Students bolt their own equipment to this plate on top of a small indoor robot, and they drill it themselves. It rests on four 10 mm posts with M4 threads in their ends, placed from the robot's centre at 114.3 mm to each side and 30.6 ahead, and at 90.7 mm to each side and 76.1 behind; it carries 9 kg at the centre and must offer at least 220 mm in every direction. A camera looks forward from 57 mm behind the centre, 102 mm under the plate, and should see upward as freely as possible; the robot below is 340 mm across, and 2,000 plates are needed a year.

A flat sheet that students can drill with ordinary tools suggests acrylic, and laser cutting gives outline and holes in one pass with a clean edge and no tooling.

The disc is 271 mm across, which leaves 15 mm of material outside the post holes. Its front is cut straight 115 mm ahead of the centre. That still leaves 250 mm fore and aft, and raises the camera's upward view past the edge from 28° to 31°.

For the thickness I take the section through the centre. With 88 N there it carries 4.7 N m over 250 mm, so at 4 mm the mean stress is 7 MPa, a tenth of acrylic's strength. Sag is the weaker side: a true point load would give about 4 mm, equipment with a wide foot less. The four holes are 4.5 mm, so the M4 screws find their posts without forcing. There are no others, since each user's pattern differs.

The model, in build123d:

```python
"""Top plate."""

from build123d import *

SIDES = (1, -1)  # left, right


def both(*places):
    """Each place on the left, then on the right."""
    return [(side * x, y) for x, y in places for side in SIDES]


POSTS = both((114.3, -30.6), (90.7, 76.1))
TOP_R, TOP_FLAT, TOP_T = 135.5, -115, 4
CUT = Mode.SUBTRACT


def oblong(x0, x1, y0, y1, r=0):
    with BuildSketch() as sketch:
        with Locations(((x0 + x1) / 2, (y0 + y1) / 2)):
            RectangleRounded(abs(x1 - x0), abs(y1 - y0), r) if r else Rectangle(abs(x1 - x0), abs(y1 - y0))
    return sketch.sketch


with BuildPart() as plate:
    with BuildSketch():
        with Locations(Rot(0, 0, -90)):
            Circle(TOP_R)
        add(oblong(-TOP_R, TOP_R, -TOP_R - 1, TOP_FLAT), mode=CUT)
        with Locations(*POSTS):
            Circle(4.5 / 2, mode=CUT)
    extrude(amount=TOP_T)

result = plate.part
```
